We need the lid over the dust bin of a round floor robot; 100,000 a year. Datum: body axis and floor, x toward the tail.

It lies flush at z 70 inside a ring of radius 130.6, on a deck at z 64. In front it meets a fixed panel with a straight edge at x -80.4 and a round island of radius 25.6 about (-89, 0).

Its hinge axis is hidden under that panel, at x -95, z 65.5. Bearing slots 3.0 wide, open upward until the panel closes them, flank gaps at y ±69, 15.3 wide, x -98.8 to -71.9, free down to z 41. It must swing 92 degrees past the panel's edge.

At the tail the deck has a slot, x 118.2 to 122.1 and 14 wide. Behind it a fixed wall at x 122.1 ends below at z 50.5, to latch under; its upper edge is chamfered, out to x 123.8 at the deck and 3 mm deep, to let the latch swing in. A pull of 3 to 8 N should open the lid. A finger reaches the edge at the tail, within y ±12.

The bin's top, at z 64.1, must not lift.

The lid has to turn about an axis 15.5 mm in front of its own edge, so two goosenecks curve down and round the panel's edge at that radius. Each is a 1.6 mm wall, thinning to 1.0 mm halfway round the bend, with four ribs behind it, 6.6 mm deep in all: stiff without a thick section that would sink. Moulded 2.8 mm pins run in the 3.0 slots.

Injection-moulded ABS gives plate, hinge and latch in one piece. The plate is 2 mm thick, with a skirt down to the deck and shallow ribs against sagging. Two deeper ribs stop 0.3 mm above the bin.

The catch is a tongue 12 wide and 1.35 thick at its root, with a 1.2 mm barb 18.7 mm below the plate. On its arc about the hinge the barb's tip would run up to 1.7 mm outside the slot's wall, so bending strain is 1.5 x 1.35 x 1.7 / 18.7² = 1.0 %, which ABS bears repeatedly. To let go at the wall's foot, it bends only 1.1 mm, which takes about 2.5 N sideways. The barb's upper face slopes at 45 degrees, so with friction and the lid's weight a pull of about 5 N frees it. The skirt is cut away at the tail for the finger.

The model, in CadQuery:

```python
"""Lid."""

import cadquery as cq

WALL, THIN_WALL = 2.0, 1.6
DRAFT, RIB_DRAFT, SHUT_DRAFT = 1.0, 0.6, 3.0
TOP_Z, DECK_Z = 70.0, 64.0
LID_R, SEAM_X, SEAM_GAP = 129.5, -80.0, 0.8
BUTTON_X = -89.0
RING_R1 = 25.0
HINGE_X = -95.0
HINGE_Y = 69.0
HINGE_Z = 65.5
HINGE_PIN = 2.8
HINGE_HALF = 7.5
NECK_R, NECK_DEPTH, NECK_RIBS, NECK_RIB = 15.5, 6.6, 4, 1.6  # goosenecks
CATCH_X = 122.0
CATCH_W = 12.0
CATCH_Z = 45.5
KEEPER_Z = 50.5
CATCH_BARB = 1.2
CATCH_FOOT = 0.5
BIN_X0 = -21.5
BIN_X1 = 50.5
BIN_Z1 = 62.5
BIN_X = (BIN_X0 + BIN_X1) / 2
FAR = 200.0


def drafted(length, width, at, z0, z1, angle=DRAFT):
    """A rectangle extruded from z0 to z1, its walls leaning in toward z1."""
    return cq.Workplane("XY", origin=(*at, z0)).rect(length, width).extrude(z1 - z0, taper=angle)


def top_plate():
    """The round plate with its skirt, from which front panel and lid are cut."""
    return (
        cq.Workplane("XZ")
        .polyline([
            (0, TOP_Z),
            (LID_R - 0.1, TOP_Z),
            (LID_R, DECK_Z),
            (LID_R - 1.4, DECK_Z),
            (LID_R - 1.5, TOP_Z - WALL),
            (0, TOP_Z - WALL),
        ])
        .close()
        .revolve(360, (0, 0), (0, 1))
        .edges(">Z")
        .fillet(0.5)
    )


def gooseneck_blank():
    """The slab, thinner toward its foot, from which the right hinge arm is cut."""
    length = -(HINGE_X - 6)
    return drafted(length, 2 * HINGE_HALF, (-length / 2, HINGE_Y), TOP_Z + 10, HINGE_Z - 24, RIB_DRAFT)


def neck_corner(x, z):
    """Selects the edge across the hinge arm at (x, z) from the hinge axis."""
    return cq.selectors.NearestToPointSelector((HINGE_X + x, HINGE_Y, HINGE_Z + z))


def gooseneck():
    """The right hinge arm: a thin curved wall with ribs behind it, which run on under the lid."""
    top, r0, r1, r2 = TOP_Z - WALL + 0.5 - HINGE_Z, NECK_R, NECK_R + THIN_WALL, NECK_R + NECK_DEPTH
    plane = cq.Workplane("XZ", origin=(HINGE_X, HINGE_Y + HINGE_HALF, HINGE_Z))
    neck = (
        plane.moveTo(r0, top)
        .lineTo(r0, -2)
        .tangentArcPoint((2, -r0), relative=False)
        .lineTo(1.6, 1.6)
        .lineTo(-2.3, 1.6)
        .lineTo(-1.9, -r2)
        .lineTo(1.3, -r2)
        .tangentArcPoint((r2, -1.3), relative=False)
        .lineTo(r2, -1.1)
        .lineTo(50, 0.5)
        .lineTo(50, top)
        .close()
        .extrude(2 * HINGE_HALF)
    )
    neck = neck.edges(neck_corner(1.6, 1.6) + neck_corner(-2.3, 1.6)).fillet(1.5)
    neck = neck.edges(neck_corner(-1.9, -r2)).fillet(3)
    neck = neck.edges(neck_corner(r2, -1.1)).fillet(0.1)

    behind_wall = (
        plane.moveTo(-4, -r1)
        .lineTo(0.5, -r1)
        .tangentArcPoint((r1, -0.5), relative=False)
        .lineTo(r1, top + 1)
        .lineTo(60, top + 1)
        .lineTo(60, -30)
        .lineTo(-4, -30)
        .close()
        .extrude(2 * HINGE_HALF)
    )
    pitch = (2 * HINGE_HALF - 0.2 - NECK_RIB) / (NECK_RIBS - 1)
    neck = neck.intersect(gooseneck_blank())
    for k in range(NECK_RIBS - 1):
        y = HINGE_Y + (k + 1 - NECK_RIBS / 2) * pitch
        groove = drafted(2 * FAR, pitch - NECK_RIB + 0.5, (0, y), HINGE_Z - 24, TOP_Z, RIB_DRAFT)
        neck = neck.cut(groove.intersect(behind_wall))
    return neck


def catch():
    """The barbed tongue at the front of the lid."""
    under = TOP_Z - WALL
    tip = CATCH_X + CATCH_BARB
    barb = (
        cq.Workplane("XZ", origin=(0, CATCH_W, 0))
        .polyline([
            (CATCH_X - 1.35, under + 0.5),
            (CATCH_X - 1.1, CATCH_Z),
            (CATCH_X - 1.1 + CATCH_FOOT, CATCH_Z),
            (tip, KEEPER_Z - CATCH_BARB - 0.4),
            (tip, KEEPER_Z - CATCH_BARB),
            (CATCH_X, KEEPER_Z),
            (CATCH_X, under + 0.5),
        ])
        .close()
        .extrude(2 * CATCH_W)
    )
    return barb.intersect(drafted(10, CATCH_W, (CATCH_X, 0), under + 1, CATCH_Z - 1))


def make_lid():
    under = TOP_Z - WALL
    seam = SEAM_X + SEAM_GAP / 2 + 0.1
    lid = (
        top_plate()
        .cut(drafted(seam + FAR, 2 * FAR, ((seam - FAR) / 2, 0), TOP_Z + 1, DECK_Z - 1))
        .cut(cq.Workplane("XY", origin=(BUTTON_X, 0, DECK_Z)).circle(RING_R1 + 1.6).extrude(TOP_Z + 1 - DECK_Z))
    )
    # room for a finger
    lid = lid.cut(drafted(FAR - LID_R + 5, 24, ((LID_R - 5 + FAR) / 2, 0), DECK_Z - 1, under, SHUT_DRAFT))

    # Ribs, the two that keep the bin down, goosenecks with their pins, and the catch
    ribs = cq.Workplane("XY", origin=(0, 0, under - 2.4))
    for x, half in ((-45, 115), (65, 105)):
        lid = lid.union(ribs.center(x, 0).rect(1.1, 2 * half).extrude(2.9))
    pin = (
        cq.Workplane("XZ", origin=(HINGE_X, HINGE_Y + HINGE_HALF + 4.3, HINGE_Z))
        .circle(HINGE_PIN / 2)
        .extrude(2 * (HINGE_HALF + 4.3))
    )
    for part in (
        ribs.center(10, 75.65).rect(110, 1.1).extrude(2.9),
        drafted(40, 1.2, (BIN_X, 45), under + 0.5, BIN_Z1 + THIN_WALL + 0.3, RIB_DRAFT),
        gooseneck().union(pin),
    ):
        lid = lid.union(part).union(part.mirror("XZ"))
    return lid.union(catch())


result = make_lid()
```
